Please design the piece that lifts a circuit board's edge off its belt and presses it against a stop above. Datum: z = 0 at the board's underside on the belt, x = 0 in the middle of the stage.

It slides flat against a belt support, guided by two shoulder screws at x ±150, z -8. Their shoulders are 6 mm thick and 1.8 mm long. A table below rests at z -103.3 and rises 27 mm; over the last 7 mm it must carry the piece up to z +5. At rest the piece stays 2 mm under the board.

The belt's drive roller, 37.5 mm over its flange, is centred at x -252, z -19. On the opposite rail everything is turned round. Clamping force is 380 N. The piece returns by its own weight. 800 a year.

The shoulders leave 1.8 mm, so I take 1.52 mm stainless 304, which slides with 0.28 mm of play and needs no coating. Laser cutting gives the whole outline.

The upper bar is 462 mm long and 28 mm high. That ends it 2 mm short of the roller, and being symmetrical it also suits the opposite rail. Two legs, 50 mm wide, reach down to z -83.3. The table therefore travels 20 mm freely and lifts the blade for the last 7.

Each vertical slot is 6.3 mm wide with 8 mm between its end centres. At rest the blade hangs in them with its top at z -2, and it can rise 8.3 mm, so the screws never take the clamping force.

A thin leg might buckle. If one took all 380 N over the full 81 mm, its limit is π² x 193,000 x 14.6 / (4 x 81.3²) = 1,050 N. The blade weighs about 0.22 kg, which brings it down again.

CAD program (build123d, mm):

```python
"""Clamp blade. The board's underside is at z = 900 here, not at 0."""

from build123d import *

CUT = Mode.SUBTRACT
SKIN = 1.52
BOARD_Z = 900
RUNNER, RUNNER_SCREWS, RUNNER_Z = (462, 3.42, 14), (-150, 150), 892
TABLE, TABLE_Z, TABLE_STROKE, BLADE_LIFT, BLADE_DROP = (460, 400, 12.7), 784, 27, 7, 2  # the air cylinder under the table stalls once the board is clamped, whatever the board's thickness


def outline(plane, corners):
    """A polygon on a plane; a third number rounds that corner."""
    with BuildSketch(plane) as sketch:
        Polygon(*(c[:2] for c in corners), align=None)
        for c in corners:
            if len(c) > 2:
                fillet(sketch.vertices().sort_by_distance((c[0], c[1], 0))[0], c[2])
    return sketch.sketch


TABLE_TOP = TABLE_Z + TABLE[2]
SHOULDER_SCREW = (6, 1.8)

face, half, top, foot = Plane.XZ.offset(-RUNNER[1] - 0.15), RUNNER[0] / 2, BOARD_Z - BLADE_DROP, TABLE_TOP + TABLE_STROKE - BLADE_LIFT
edge = [(half, top, 1), (half, top - 28, 3), (175, top - 28, 5), (175, foot, 2), (125, foot, 2), (125, top - 28, 5)]
with BuildPart() as part:
    extrude(outline(face, edge + [(-x, *rest) for x, *rest in reversed(edge)]), amount=-SKIN)
    with BuildSketch(face), Locations(*((u, RUNNER_Z - 4.15) for u in RUNNER_SCREWS)):
        SlotCenterToCenter(8, SHOULDER_SCREW[0] + 0.3, rotation=90)
    extrude(amount=-SKIN, mode=CUT)

result = part.part
```
